Room air on its way to a smell sensor passes a felt disc, 25 mm across and 3 mm thick, that lies at the bottom of a round well. We need the closure that holds the disc down and leads the air on. Measured from the well's rim, the disc's seat is 11 mm deep, and the felt should be squeezed to 2 mm all round its edge; its free middle is 22 mm. The well's bore is 25.4 mm and its outside 28.6. Air rises through the felt and leaves sideways by a duct 14 mm wide, 2.8 to 5.8 mm below the rim, toward -y. Two M2 inserts lie in the rim's plane at x = ±16.5, y = 3.5 from the well's centre. Service staff change the felt on the wall. The part must not take up odours. 100 a year.

One printed piece can be lid, clamp and air passage. It is sintered PA12, grip up, and sealed with epoxy paint because the sample air touches it.

A ring of 25 mm outside and 22 inside reaches 9 mm down into the well, which leaves 2 mm for the felt. The side opening toward the duct is 14 mm wide and starts 1.2 mm above the ring's lower edge. The edge therefore stays whole and clamps the felt all round, so no air slips past it.

The lid is 2 mm thick, with ears for two M2 screws. The ears stand 3.5 mm off centre, so the cap fits one way only and its opening always faces the duct. A bar 3 mm high on top gives two fingers a hold to draw the ring out of its well.

The part in build123d (millimetres):

```python
"""Filter cap.

The part's origin is the well's middle, in the plane of its rim. FILTER_AT, FILTER_SEAT_Z, FILTER_WELL_TOP, DUCT_Z and CAP_SCREWS
count from the housing's origin, which lies 69 below the rim and 36.5 from the well's middle toward -y.
"""

from build123d import *

ADD, CUT = Mode.ADD, Mode.SUBTRACT


def both_sides(x, y):
    return [(-x, y), (x, y)]


SPONGE_GAP = 2
DUCT_HALF = 7
DUCT_Z = (63.2, 66.2)
FILTER_AT, FILTER_D, FILTER_SEAT_Z, FILTER_OPEN_D = (0, 36.5), 25, 58, 22  # filter and ducts take about 10 Pa at 1 L/min; the fan that draws the air through them gives 15
FILTER_WELL_D, FILTER_WELL_TOP, CAP_T, CAP_SCREWS = 28.6, 69, 2, both_sides(16.5, 40)
CLEAR = {1.6: 1.8, 2: 2.4, 3: 3.4}


def rod(d, z0, z1, at=((0, 0),), mode=ADD, plane=Plane.XY):
    """Bosses, or holes, from z0 to z1."""
    with BuildSketch(plane.offset(z0)) as outline:
        with Locations(*at):
            Circle(d / 2)
    extrude(outline.sketch, amount=z1 - z0, mode=mode)


def slab(x, y, z, radius=0, mode=ADD, turns=(0,)):
    """A pad, or a pocket, over the ranges x, y and z, repeated at angles about the z axis."""
    with BuildSketch(Plane.XY.offset(min(z))) as outline:
        with Locations(*[Rot(0, 0, a) * Pos(sum(x) / 2, sum(y) / 2) for a in turns]):
            if radius:
                RectangleRounded(abs(x[1] - x[0]), abs(y[1] - y[0]), radius)
            else:
                Rectangle(abs(x[1] - x[0]), abs(y[1] - y[0]))
    extrude(outline.sketch, amount=abs(z[1] - z[0]), mode=mode)


def link(a, b, width, z, mode=ADD):
    """A round-ended web, or duct, from a to b."""
    with BuildSketch(Plane.XY.offset(z[0])) as outline:
        SlotCenterPoint(((a[0] + b[0]) / 2, (a[1] + b[1]) / 2), b, width)
    extrude(outline.sketch, amount=z[1] - z[0], mode=mode)


def span(half):
    return (-half, half)


screws = [(x - FILTER_AT[0], y - FILTER_AT[1]) for x, y in CAP_SCREWS]
rim = FILTER_SEAT_Z + SPONGE_GAP - FILTER_WELL_TOP
with BuildPart() as cap:
    rod(FILTER_WELL_D, 0, CAP_T)
    link(*screws, 6.5, (0, CAP_T))
    link((-7, -3), (7, -3), 3, (CAP_T, CAP_T + 3))
    rod(FILTER_D, rim, 0)
    rod(FILTER_OPEN_D, rim, 0, mode=CUT)
    slab(span(DUCT_HALF), (-FILTER_D, 0), (rim + 1.2, DUCT_Z[1] + 0.8 - FILTER_WELL_TOP), mode=CUT)
    rod(CLEAR[2], 0, CAP_T, screws, CUT)

result = cap.part
```
